Two identical supports, one at the front and one at the rear, carry a pair of tanks across a machine's hull, above its pumps. Design the support.

The hull's side plates are 684.6 mm apart inside, and their top edges lie 195 mm below the tanks' floors. Above those edges the sides are open. Each tank's floor has 11 mm holes for M10 bolts, which go in from above; over one support they lie 40 and 240 mm either side of the machine's centreline. Pumps and hoses fill the space below, so keep it open between the side plates.

Each tank weighs 70 kg full and rests half on each support, spread along it. The machine jolts over stumps. With two in a machine, we need 30 a year.

I want no prop in the middle, so the support is a bridge: a strip 70 mm wide and 12.7 mm thick, bent down at both ends. Its legs are 255 mm long. They reach 60 mm below the hull plates' top edges and are welded to the plates' inner faces.

Two bends replace two welded corners, and S235 bends easily at an inside radius of 25 mm. The blank is laser-cut.

The load on one support is 70 kg, or 687 N. Spread over 685 mm it bends the middle with 687 × 685 / 8 = 59 N m. The section modulus is 1880 mm³, so the stress is 31 MPa, about an eighth of yield, and 37 MPa across a bolt hole. That leaves room for jolts.

The thickness also gives the four M10 threads 12.7 mm of depth, so the tanks bolt down from above with no nuts among the hoses.

The model, in OpenSCAD:

```openscad
// Tank bearer.

$fn = 96;

T13 = 12.7;
BEND_R = 25;  // inside radius
HALF = 355;  // half the body's width
SILL = 605;
FLOOR_HALF = HALF - T13;
SHELF_Z = 800;
SHELF_BOLT_Y = [-240, -40, 40, 240];
leg = SHELF_Z - SILL + 60;
eps = 0.01;

// An upright rectangle with its two top corners rounded.
module arch(half, bottom, top, r) {
    hull() {
        for (x = [-1, 1] * (half - r))
            translate([x, top - r]) circle(r);
        translate([-half, bottom]) square([2 * half, top - r - bottom]);
    }
}

// The section of the bent sheet.
module folded() {
    difference() {
        arch(FLOOR_HALF, -leg, 0, BEND_R + T13);
        arch(FLOOR_HALF - T13, -leg - eps, -T13, BEND_R);
    }
}

difference() {
    rotate([90, 0, 90])
        linear_extrude(70, center = true) folded();
    for (y = SHELF_BOLT_Y)
        translate([0, y, -T13 - eps]) cylinder(d = 10, h = T13 + 2 * eps);
}
```
